When a full cryopump warms up, the gas it has caught leaves through a small relief valve. We need the fitting that holds this valve on the housing's end plate.

The plate is 304L, 10 mm thick, with a 12 mm through hole for the fitting. The joint there is permanent and must hold 1e-8 mbar.

The bought valve has a G1/4 male thread that reaches 8 mm below the fitting's top face. Below the thread an 11.3 mm nose goes on to 12 mm and seals on a flat copper ring, 11.5 × 8 × 1 mm. The valve's own passage is 7 mm wide. It opens at 0.14 bar, and the housing must stay under 0.3 bar, so the fitting must not throttle the flow.

The valve is screwed in with a spanner after the housing is welded, and that torque must not reach the plate. 300 a year.

Tightening the valve loads this part more than the gas does, so I start from hexagon bar, 18 mm across flats, in 304L. The upper 14 mm stays hexagonal, and a second spanner there takes the torque.

Below it the bar is turned to a 15 mm collar, 8 mm high, which rests on the plate and keeps the hexagon clear of it. An 11.9 mm spigot fills the plate's hole and ends flush with the inner face, where it can be TIG welded on the vacuum side.

The port is threaded G1/4 to 10.5 mm, 2.5 mm beyond the valve's thread, so the valve reaches its ring before it runs out of thread. The flat floor at 13 mm carries the 1 mm ring under the nose. At the thread the hexagon still has a wall of (18 − 13.2) / 2 = 2.4 mm.

An 8 mm bore leads down to the housing. It is wider than the valve's 7 mm, so the valve sets the flow.

CAD program (FreeCAD, mm):

```python
"""Relief boss."""

import math

import FreeCAD as App
import Part
from FreeCAD import Vector

PLATE_T = 10
PIPE = 13.16
PIPE_CORE = 11.8
PIPE_DEPTH = 10.5
PIPE_FLOOR = 13
BOSS_D = 15
BOSS_AF = 18
BOSS_H = 22
BOSS_HEX = 14


def steps(z, *rows):
    """Corners (diameter, z) of a turned outline that starts at z. A row: diameter, z of its end, chamfer at its start, at its end."""
    corners = []
    for d, end, *chamfers in rows:
        first, last = chamfers or (0, 0)
        corners += [(d - 2 * first, z)] * bool(first) + [(d, z + abs(first)), (d, end - abs(last))] + [(d - 2 * last, end)] * bool(last)
        z = end
    return corners


RELIEF_BOSS = {"outside": steps(-PLATE_T, (BOSS_D - 3.1, 0), (BOSS_D, BOSS_H - BOSS_HEX), (BOSS_AF + 3, BOSS_H, 1.5, 1.5)), "inside": steps(-PLATE_T, (8, BOSS_H))}


def turned(outside, inside):
    # the profile stands on +Y, so the seam falls on the middle of a hexagon flat
    points = [Vector(0, d / 2, z) for d, z in outside + inside[::-1]]
    profile = Part.Face(Part.makePolygon(points + points[:1]))
    return profile.revolve(Vector(0, 0, 0), Vector(0, 0, 1), 360)


def pipe_port(piece, z):
    for d, deep in ((PIPE, PIPE_DEPTH), (PIPE_CORE, PIPE_FLOOR)):
        piece = piece.cut(Part.makeCylinder(d / 2, deep, Vector(0, 0, z - deep)))
    return piece


corner_r = BOSS_AF / 2 / math.cos(math.radians(30))
corners = [
    Vector(corner_r * math.cos(math.radians(60 * i)), corner_r * math.sin(math.radians(60 * i)), -PLATE_T)
    for i in range(6)
]
hexagon = Part.Face(Part.makePolygon(corners + corners[:1]))
boss = hexagon.extrude(Vector(0, 0, PLATE_T + BOSS_H))
boss = boss.common(turned(**RELIEF_BOSS))
boss = pipe_port(boss, BOSS_H)

result = boss
Part.show(result)
```
